Air is drawn out of a slurry tank at 100 l/min and up to 0.08 bar of vacuum, and the pipe for it must take it from the highest point. Datum is the centre of the flushing opening, level with the tank's top. A bought float valve clamps on the pipe there: it needs 48 mm of straight, upright pipe 21.3 mm across, with the mouth 1 mm above the datum.

The pipe leaves through the front wall, 565 mm ahead, 136 to the left and 112 down, where a hose of 20 mm bore is pushed 25 mm over it. A baffle 280 ahead can support it. Two water pipes run lengthwise 45 either side of the datum and 60 below it, and a drive tunnel's ridge lies 184 below. The pipe is washed by slurry; 150 a year are needed.

The float valve fixes the outside at 21.3 mm, and the hose stretches over the same size. I take 304 pipe with a 2 mm wall, which leaves a 17.3 mm bore. At 100 l/min the air moves at 7 m/s, and its loss is small beside 0.08 bar.

Two bends on a 45 mm radius do the job without a joint inside the tank. The pipe runs straight back from the front wall, turns level toward the middle, and turns up between the water pipes. About 46 mm stays straight between the bends, for the bender's clamp. The upright end has 68 mm of straight pipe, more than the valve's 48.

The level run lies well above the tunnel and passes under the left water pipe. At the front 35 mm stands out of the wall: 25 for the hose and 10 to keep it off the weld.

CAD program (OpenSCAD, mm):

```openscad
// Air pipe. The brief's datum lies at (0, 110, 472); the front is at -y, left at +x, and z points up.

$fn = 192;

TANK_FRONT = -455;
AXLE_Y = 110;
AIR_D = 21.3;
AIR_WALL = 2;
AIR_X = 136;
AIR_Z = 360;
AIR_OUT = 35;
AIR_MOUTH_Z = 473;
PIPE_R = 45;
eps = 0.01;

// A quarter bend about z, from +x to +y.
module bend(d) {
    rotate_extrude(angle = 90)
        translate([PIPE_R, 0])
            circle(d = d);
}

// A solid rod along the pipe's path, longer by over at both open ends.
module rod(d, over = 0) {
    front = TANK_FRONT - AIR_OUT;

    // from the front to the first bend
    translate([AIR_X, front - over, AIR_Z])
        rotate([-90, 0, 0])
            cylinder(d = d, h = AXLE_Y - PIPE_R - front + over + eps);

    translate([AIR_X - PIPE_R, AXLE_Y - PIPE_R, AIR_Z])
        bend(d);

    // across to the middle
    translate([PIPE_R - eps, AXLE_Y, AIR_Z])
        rotate([0, 90, 0])
            cylinder(d = d, h = AIR_X - 2 * PIPE_R + 2 * eps);

    translate([PIPE_R, AXLE_Y, AIR_Z + PIPE_R])
        rotate([90, 0, 0])
            rotate([0, 0, 180])
                bend(d);

    // up to the mouth
    translate([0, AXLE_Y, AIR_Z + PIPE_R - eps])
        cylinder(d = d, h = AIR_MOUTH_Z - AIR_Z - PIPE_R + over + eps);
}

difference() {
    rod(AIR_D);
    rod(AIR_D - 2 * AIR_WALL, over = 1);
}
```
